On top of a robot's moving arm, a magnetic sensor marks the home position, and a drag chain rolls out along the same strip. One part should hold the sensor and carry the chain.

Datum: the rear end of the arm's top face, at its left edge; x forward, y right, in mm. The arm is 315 long and 41 wide. It is solid from y = 0 to 8.5; from there to y = 24 its wall is only 3.4 thick.

The chain, 30 wide and centred on y = 10.5, lies 12 above the arm, from x = 53 forward. At full reach it lies flat to x = 294 and curls up from there, with an outside radius of 58. The shelf under its fixed end stops at x = 37.

The sensor is 30 long, with shoulders 9 wide under a neck 6.1 wide. It is 9.4 high from the foot of its M3 × 10 clamp screw, which jacks the shoulders upward. It sits near x = 300 on y = 16.5, with its screw at x = 309, and must slide for adjustment.

Wiped with ethanol; 200 a year.

A sensor that slides and is clamped by its shoulders wants an undercut slot, and the chain wants a long flat top. Both are a constant section, so the rail is extruded aluminium, sawn to 270 mm and drilled. It runs from x = 45 to the arm's front end.

The section is 23 mm wide and 12 mm high, which is the chain's level. Over a 2 mm floor there are 8.4 mm of height under 1.6 mm lips. The slot is 6.4 mm wide for the 6.1 mm neck, and each lip holds 1.3 mm of shoulder. The M3 × 10 clamp screw's head would stand 3 mm above the top. At full reach the chain's curl is only 1.3 mm up over the head's rear edge, at x = 306, so the head would stand over 1.5 mm into its sweep and escape only if it fell between two links. An M3 × 8 set screw therefore takes the M3 × 10's place: from the 2 mm floor it reaches 10 mm up and ends 2 mm below the top, clear of the chain. A 1.5 mm key turns it from above while the chain is drawn back. The model below has only the rail.

The slot lies off centre, at y = 16.5. This leaves a broad lip on the left, over the solid part of the arm, where three M3 screws find deep threads at y = 5. Their heads pass through 6.2 mm holes in the lip and bear on the floor, clear of the chain.

CAD program (build123d, mm):

```python
"""Arm sensor rail. Here x starts at the rail's rear end, 45 mm forward of the brief's datum; y is the brief's, and z = 0 is the arm's top face."""

from build123d import *

UP = (0, 0, 1)
DOWN = (0, 0, -1)
FRONT = (1, 0, 0)
RIGHT = (0, 1, 0)
BELOW = (Align.CENTER, Align.CENTER, Align.MAX)
CLEAR = {2: 2.4, 2.5: 2.9, 3: 3.4, 4: 4.5, 5: 5.5}


def grid(xs, ys, zs):
    return [(x, y, z) for x in xs for y in ys for z in zs]


def both(size, middle=0):
    return middle - size, middle + size


TRACK_W = 23
TRACK_H = 12
TRACK_FLOOR = 2
TRACK_WALL = 1.6
SLOT_Y = 16.5
SLOT_W = 6.4
TRACK_L, TRACK_TAPS = {1: 270, 2: 146}, {1: grid((20, 135, 235), [5], [0]), 2: grid((48, 112), [5], [0])}


def on(point, axis=UP):
    return Location(Plane(point, z_dir=axis))


def at_height(points, z):
    return [(x, y, z) for x, y, _ in points]


def holes(points, d, depth, face=UP):
    """Holes sunk from points on a face that looks the given way."""
    with Locations(*[on(p, face) for p in points]):
        Cylinder(d / 2, depth, align=BELOW, mode=Mode.SUBTRACT)


def outline(points, radii=()):
    """A polygon, with (corner, radius) rounded."""
    with BuildSketch() as shape:
        Polygon(*points, align=None)
        for corner, r in radii:
            fillet(shape.vertices().sort_by_distance((*corner, 0))[0], r)
    return shape.sketch


def slab(axis, face, span):
    """A face drawn across an axis (X: y, z; Y: x, z; Z: x, y), extruded over a span of that axis."""
    plane, way = {"X": (Plane.YZ, FRONT), "Y": (Plane.XZ, RIGHT), "Z": (Plane.XY, UP)}[axis]
    return Pos(Vector(way) * span[0]) * extrude(plane * face, amount=span[1] - span[0], dir=way, mode=Mode.PRIVATE)


def track_section():
    (a, b), w, h, t, floor = both(SLOT_W / 2, SLOT_Y), TRACK_W, TRACK_H, TRACK_WALL, TRACK_FLOOR
    return [(0, 0), (w, 0), (w, h), (b, h), (b, h - t), (w - t, h - t), (w - t, floor), (t, floor), (t, h - t), (a, h - t), (a, h), (0, h)]


k = 1

with BuildPart() as track:
    add(slab("X", outline(track_section()), (0, TRACK_L[k])))
    holes(TRACK_TAPS[k], CLEAR[3], TRACK_FLOOR, DOWN)
    holes(at_height(TRACK_TAPS[k], TRACK_H), 6.2, TRACK_WALL)

result = track.part
```
